The tower of our mobile robot stands on four round pillars, and each is pulled down onto a frame rail by one M8 screw from below. The rail is a steel tube, 30 x 30 mm with 3 mm walls, and is welded and coated with the rest of the frame. The screw passes a 9 mm hole in the upper wall. The lower wall may be opened to 20 mm at that place. Tightened, the screw pulls with about 17 kN, and the rail must not give way under it, now or after years of the tower rocking. Design what goes into the rail to take this force. It has to stay in place when a pillar is taken off. The screw's head may reach up to 15 mm below the rail. We need 120 a year.

A 3 mm tube wall would bow in under 17 kN, and the screw would lose its pull. So the force goes round the lower wall: a sleeve turned from S235 bar enters from below and stands against the inside of the upper wall.

It is 15.8 mm across, for a 16 mm hole, with a 9 mm bore for the screw. That leaves 132 mm² of steel, so 17 kN makes 128 MPa, about half of what S235 bears.

The length is 32 mm: 27 to reach the upper wall, and 5 that stand out below. This stub gives a fillet weld something to hold, and the screw's head bears on its end and not on the tube. Both outer edges are broken 0.3 mm so that it enters easily.

CAD program (CadQuery, mm):

```python
"""Crush sleeve. Goes into the top rail from below, up to its upper wall."""

import cadquery as cq

TUBE = 30
TUBE_WALL = 3
CRUSH_D, CRUSH_PROUD, CRUSH_PLAY = 16, 5, 0.2  # under each pillar a sleeve in the top rail takes the screw's preload, and stands out below for its weld
CLEAR = {2.5: 2.9, 3: 3.4, 4: 4.5, 5: 5.5, 6: 6.6, 8: 9}
EDGE_BREAK = 0.3  # on both outer edges, so that the sleeve enters easily

bore, r, top = CLEAR[8] / 2, (CRUSH_D - CRUSH_PLAY) / 2, TUBE - TUBE_WALL

bush = (
    cq.Workplane("XY", origin=(0, 0, -CRUSH_PROUD))
    .circle(r)
    .extrude(top + CRUSH_PROUD)
    .faces("<Z or >Z")
    .edges()
    .chamfer(EDGE_BREAK)
    .cut(cq.Workplane("XY", origin=(0, 0, -CRUSH_PROUD)).circle(bore).extrude(top + CRUSH_PROUD))
)

result = bush
```
